We need the left wall of a small carrier box worn on the back, 20 a year, and the goods must be visible through it. Measure from its lower front corner. The box is 189 high, and the lid lies 87 behind the front. The front pane is 5 thick, with tabs 24 high centred at 39.5, 94.5 and 149.5. The top, 5 thick and flush with the wall's upper edge, has one 24 wide tab centred 46 back. The floor is 6 thick, its underside 5 up, with 24 wide tabs centred 25.5 and 66.5 back. The lid stands on the floor and has holes of 3.4 at heights 30 and 170, 3 inside the wall's outer face. The load is 10 kg, in the box or on its top, at worst all against this wall. It is used outdoors in dry weather.

The wall has to be clear and carry the floor, so I cut it from 6 mm acrylic sheet by laser. The floor's tabs go into closed mortises, 24.2 x 6.2 for a 6 mm floor, so the load bears on material and not only on cement. At worst each mortise takes 49 N on the 5 mm strip beneath it: 49 x 24.2 / 4 / 25 = 12 MPa, taken as a simple beam. Cast sheet sold as 6 mm can be up to 1 mm thicker, and then wouldn't go into mortises of a fixed 6.2 mm. So I measure the floor's sheet before cutting and enter it in the program, which makes the mortises 0.2 mm higher than it, upward, so that the 5 mm strip stays. I ask the designers of the front pane and the right wall, which hold the floor's other tabs, for mortises of the same height. I ask the floor's designer for a sheet of at most 6.3 mm: its upper face then lies at 5 + 6.3 = 11.3 mm, and the washers of the box's fixing screws reach down to 11.5 mm.

The front pane and the top need only open notches, 5 deep and 24.2 long, which also locate them while the cement sets. Goods on the top press its tab onto the notch's floor with 98 / (24 x 6) = 0.7 MPa. All the joints have 0.2 mm of play along the tabs. Laser-cut edges craze when cement wets them, so after drilling and before cementing I have the wall annealed at 80 °C for at least two hours and cooled slowly.

The lid's two screws go into the rear edge. I drill and tap it M3, 10 deep, after cutting. Heights of 30 and 170 fit only a 6 mm floor: a thicker one lifts the lid, whose holes leave the screws just 0.2 mm of play. The program therefore sets the holes at 24 and 164 mm plus the floor's measured thickness, from the wall's lower edge. The 6 mm thickness leaves 1.5 mm on each side of the thread, so these screws hold the lid shut and shouldn't carry the goods.

The part in build123d (millimetres):

```python
"""Box left side. x runs back from the front edge, y up from mid-height (the lower front corner is at y = -94.5), z outward from the inner face."""

from build123d import *

BOX_H = 189
BOX_Z = 995
BOX_D = 90
PANE, SIDE_T, TAB, TAB_PLAY, LID_THREAD = 3, 6, 24, 0.2, 10
FRONT_T, FLOOR_T, FLOOR_UP = 5, 6, 5  # the floor's tabs lie in closed mortises of the three walls
FLOOR_SHEET = 6  # the floor's thickness as measured, at most 6.3; enter it before cutting
TOP_T = 5  # bulky goods may stand on the top
BOX_TABS = (-55, 0, 55)
LID_SCREWS = (-70, 70)
TOP = (Align.CENTER, Align.CENTER, Align.MAX)


def axis_at(origin, z_dir):
    return Plane(origin=origin, z_dir=z_dir).location


SIDE_D = BOX_D - PANE
MORTISE, MORTISE_Y = (TAB + TAB_PLAY, FLOOR_SHEET + TAB_PLAY), FLOOR_UP + (FLOOR_SHEET + TAB_PLAY - BOX_H) / 2
END_D, END_MIDDLE = SIDE_D - FRONT_T, (SIDE_D + FRONT_T) / 2  # of the top and the floor, between the front and the lid
LID_FOOT = BOX_Z + FLOOR_UP + FLOOR_SHEET
LID_H = BOX_H - FLOOR_UP - FLOOR_T  # the lid keeps its height, and a thicker floor lifts it
LID_Z = LID_FOOT + LID_H / 2
tapped = True

with BuildPart() as pane:
    with BuildSketch():
        Rectangle(SIDE_D, BOX_H, align=(Align.MIN, Align.CENTER))
        with Locations([(0, y) for y in BOX_TABS]):
            Rectangle(2 * FRONT_T, TAB + TAB_PLAY, mode=Mode.SUBTRACT)
        with Locations((END_MIDDLE, BOX_H / 2)):
            Rectangle(TAB + TAB_PLAY, 2 * TOP_T, mode=Mode.SUBTRACT)
        with Locations([(END_MIDDLE + way * END_D / 4, MORTISE_Y) for way in (1, -1)]):
            Rectangle(*MORTISE, mode=Mode.SUBTRACT)
    extrude(amount=SIDE_T)
    if tapped:
        with Locations([axis_at((SIDE_D, LID_Z + y - BOX_Z - BOX_H / 2, SIDE_T / 2), (1, 0, 0)) for y in LID_SCREWS]):
            Cylinder(1.5, LID_THREAD, align=TOP, mode=Mode.SUBTRACT)

result = pane.part  # annealed after drilling, before cementing
```
